- Base plate of a driverless vehicle that lifts 300 kg, on dry factory floors; 200 a year.
- Datum: vehicle centre, x across, y rearward. Top face 33 mm above ground; keep 20 mm of air below. The body allows 526 × 726 mm.
- Wheels: 150 mm diameter, 40 wide, at x ±230, y 0, moving 7 mm up and down. Their rockers, x ±166 to ±206, dip below the top face near the axle.
- Castors swing within 52 mm of (±167, ±244), behind 3 mm steel walls welded on at x ±107 to ±110 and y ±182 to ±185.
- Two steel ribs, 4 mm thick and 25 high, are welded on top at x ±46, from y −240 to 195, to stiffen the plate.
- M8-tapped uprights at (±156, −120), (±216, −120), (±186, 115), (−78, 50), (31, 115). About 1.2 kN passes from them to the rear walls.
- M6 buffer studs at (±186, 88).
- M4 screws at (±65.5, −333) and (±65.5, −263) for a motor drive, at (−155, 115) and (−141, 115) for a sensor bracket, and at (0, 150), from below, for an earth strap.
- Battery plinth 149 × 99 mm with 15 mm corner radii, 6 deep, at (0, 266).
- A camera looks down at the centre through at least 60 mm.

The floor joins uprights, castor walls and battery, and walls are welded to it, so I take one S235 plate, laser-cut. Eight millimetres lets an M8 countersunk head, 5 mm deep, sink fully with 3 mm left under it, and gives M6 studs a full thread. The underside then lies 25 mm above ground with no screw heads below it at the uprights.

The corners are cut away from x 112 and y 187, which leaves 2 mm outside each wall for the weld and clears the swinging castors. The wheel openings start at x 160, so that the rockers can dip into them, and are 148 mm long. With the wheel 7 mm down, its chord at the top face is 133 mm, which leaves 7.5 mm at each end.

A 150 × 100 mm opening locates the battery's plinth, and a 70 mm hole serves the camera. Countersinks and threads are cut in a jig after welding, because welding heat moves the plate and the uprights must stand true. Two sets of four 8 mm holes take the jig and drain the floor.

The model, in OpenSCAD:

```openscad
// Floor. z = 0 is its underside, 25 mm above ground.

$fn = 96;
eps = 0.01;

HALF_WIDTH = 265;
HALF_LENGTH = 371;
END_FLAT = 68;
CORNER_R = 170;
CORNER_TURN = 72;
BLEND_R = 80;
TAPER = (HALF_WIDTH - END_FLAT - BLEND_R - (CORNER_R - BLEND_R) * sin(CORNER_TURN)) / cos(CORNER_TURN);
SIDE_FLAT = HALF_LENGTH - CORNER_R + (CORNER_R - BLEND_R) * cos(CORNER_TURN) - TAPER * sin(CORNER_TURN);
FLOOR_T = 8;
FLOOR_INSET = 24;
WELL_X = 107;
WELL_Y = 182;
WELL_R = 20;
WELL_T = 3;
STRAP_HOLE = [120, 266];
CARRIER_X = 166;
CARRIER_T = 40;
CARRIER_MID = CARRIER_X + CARRIER_T / 2;
PIVOT_Y = -120;
YOKE_FEET = 60;
BUFFER_Y = 88;
PILLARS = [[-78, 50], [31, 115], [-CARRIER_MID, 115], [CARRIER_MID, 115]];
GUIDE_X = 148;
LIMIT_Y = 95;
DRIVE_Y = -298;
DRIVE_HOLES = [131, 70];
BATTERY_SEAT = [150, 100];
CLEAR_M8 = 9;

function corners(width, length, about = [0, 0]) =
    [for (i = [1, -1], j = [-1, 1]) about + [i * width / 2, j * length / 2]];

PIVOTS = [for (side = [1, -1]) [side * CARRIER_MID, PIVOT_Y]];
YOKE_SCREWS = [for (pivot = PIVOTS, side = [1, -1]) pivot + [side * YOKE_FEET / 2, 0]];
BUFFERS = [for (pivot = PIVOTS) [pivot[0], BUFFER_Y]];
LIMIT_SCREWS = [for (x = [-7, 7]) [-GUIDE_X + x, LIMIT_Y + 20]];
EARTH_STRAP_AT = [0, 150];
JIG_HOLES = concat(corners(400, 320), corners(140, 400));
FLOOR_SCREWS = concat(corners(DRIVE_HOLES[0], DRIVE_HOLES[1], [0, DRIVE_Y]), LIMIT_SCREWS, [EARTH_STRAP_AT]);

module holes(d, points = [[0, 0]]) {
    for (p = points)
        translate([p[0], p[1], -eps])
            cylinder(h = FLOOR_T + 2 * eps, d = d);
}

module pad(width, length, points, radius) {
    for (p = points)
        translate([p[0], p[1], -eps])
            linear_extrude(FLOOR_T + 2 * eps)
                offset(r = radius)
                    square([width - 2 * radius, length - 2 * radius], center = true);
}

// For ISO 10642 heads, from the underside.
module countersinks(size, clear, points) {
    head_r = 1.12 * size;
    holes(clear, points);
    for (p = points)
        translate([p[0], p[1], -eps])
            cylinder(h = head_r + eps, r1 = head_r + eps, r2 = 0);
}

module body_plate(inset, thickness) {
    linear_extrude(thickness)
        hull()
            for (i = [1, -1], j = [1, -1]) {
                translate([i * END_FLAT, j * (HALF_LENGTH - CORNER_R)])
                    circle(r = CORNER_R - inset, $fn = 240);
                translate([i * (HALF_WIDTH - BLEND_R), j * SIDE_FLAT])
                    circle(r = BLEND_R - inset, $fn = 240);
            }
}

difference() {
    body_plate(FLOOR_INSET, FLOOR_T);
    pad(300, 300, corners(2 * (WELL_X + WELL_T + 152), 2 * (WELL_Y + WELL_T + 152)), WELL_R + 2);  // caster wells
    pad(210, 148, [[-HALF_WIDTH, 0], [HALF_WIDTH, 0]], 8);  // wheels
    pad(BATTERY_SEAT[0], BATTERY_SEAT[1], [[0, STRAP_HOLE[1]]], 15);  // locates the battery
    holes(70);  // floor camera
    holes(8, JIG_HOLES);  // for the welding jig, and to drain
    countersinks(8, CLEAR_M8, concat(YOKE_SCREWS, PILLARS));
    holes(6, BUFFERS);
    holes(4, FLOOR_SCREWS);
}
```
